The pegbox of an oud is two maple cheeks with eleven pegs wedged across them, and it needs a closed underside that ties the cheeks together. The datum is the point on the cheeks' rear edges 2.3 mm past the joint to the neck: from there the edges run on a radius of 137.5 mm through 10°, bulging towards the open front, then the other way on 492.5 mm through 15° and 72.5 mm through 29°, up to an end cap. The cheeks are 7 mm thick and 40 mm apart over their outer faces at the root, narrowing to about 32 mm at the tip; a block between them at each end also glues to this piece, which is varnished and handled daily, and 300 are wanted a year.

Even thickness lets the piece be a plain strip, cut flat and bent hot, instead of a shape carved from thick wood with short grain across its curves. The tightest bend decides how thick it can be: at 2 mm on a 72.5 mm radius, the outer fibres stretch by about 1 / 73.5 = 1.4 %, which hot maple takes.

The strip is about 190 mm long with the grain along it. Its sides are cut flush with the cheeks' outer faces, so it tapers from 40 to about 32 mm. It covers both 7 mm edges in full, and the cheeks get their whole thickness as glue land. Its two long outer edges are rounded to a 1 mm radius, after the sides are cut flush and before varnishing: square edges would be hard on the hand, and the varnish would wear through there first. The radius takes only the outer half of the strip's thickness, so the glue land stays whole.

Maple matches the cheeks, so the box takes colour and varnish evenly and the seam hardly shows.

CAD program (CadQuery, mm):

```python
"""Pegbox back.

The origin is the root end of the line of the pegs, midway between the cheeks: X towards the tip, Y towards the open front, Z along the pegs.
The brief's datum is 7 mm along that line and 12.5 mm behind it, at X 7.5, Y -12.
"""

from itertools import accumulate
from math import degrees, radians, tan
import cadquery as cq

BOX_CURVE = [(150, -13), (480, 15), (60, 25)]  # the line of the pegs; a low hump, then hollow, so that no string touches another's peg
BOX_LEAD = 5
BOX_L, BOX_W, BOX_TOE = 190, 40, 1.25
CHEEK_BACK, BACK_T = -12.5, 2  # the cheeks' rear edges, from the line of the pegs; the strip's thickness
BACK_FROM = 7
EDGE_R = 1  # on the long outer edges, for the hand and the varnish


def knots(arcs):
    """Distances along a curve at which its arcs end."""
    return list(accumulate(radius * radians(abs(turn)) for radius, turn in arcs))


def station(arcs, run, left=0, heading=0):
    """The point at a distance along a curve and to the left of it, facing along it."""
    place = cq.Location((0, 0, 0), (0, 0, 1), heading)
    for k, (radius, turn) in enumerate(arcs):
        step = run if k == len(arcs) - 1 else min(run, radius * radians(abs(turn)))
        radius *= 1 if turn > 0 else -1
        place = place * cq.Location((0, radius, 0), (0, 0, 1), degrees(step / radius)) * cq.Location((0, -radius, 0))
        run -= step
    return (place * cq.Location((0, left, 0))).toTuple()[0][:2]


def band(arcs, start, end, right, left, heading=0):
    """A strip that follows a curve."""
    runs = [start, *(k for k in knots(arcs)[:-1] if start < k < end), end]
    strip = cq.Workplane("XY").moveTo(*station(arcs, start, right, heading))
    for a, b in zip(runs, runs[1:]):
        strip = strip.threePointArc(station(arcs, (a + b) / 2, right, heading), station(arcs, b, right, heading))
    strip = strip.lineTo(*station(arcs, end, left, heading))
    runs.reverse()
    for a, b in zip(runs, runs[1:]):
        strip = strip.threePointArc(station(arcs, (a + b) / 2, left, heading), station(arcs, b, left, heading))
    return strip.close()


# The room between the outer faces of the cheeks, which toe in towards the end
reach = BOX_L + 20
near, far = BOX_W / 2, BOX_W / 2 - reach * tan(radians(BOX_TOE))
between_cheeks = (
    cq.Workplane("XZ")
    .polyline([(0, -near), (reach, -far), (reach, far), (0, near)])
    .close()
    .extrude(BOX_W, both=True)
)

back = (
    band(BOX_CURVE, BACK_FROM, BOX_L, CHEEK_BACK - BACK_T, CHEEK_BACK, BOX_LEAD)
    .extrude(BOX_W, both=True)
    .intersect(between_cheeks)
)

# The outer face's middle arc is its lowest; the rounding runs on from there along the whole of both edges
back = back.faces("<Y").edges("not |Z").fillet(EDGE_R)

result = back
```
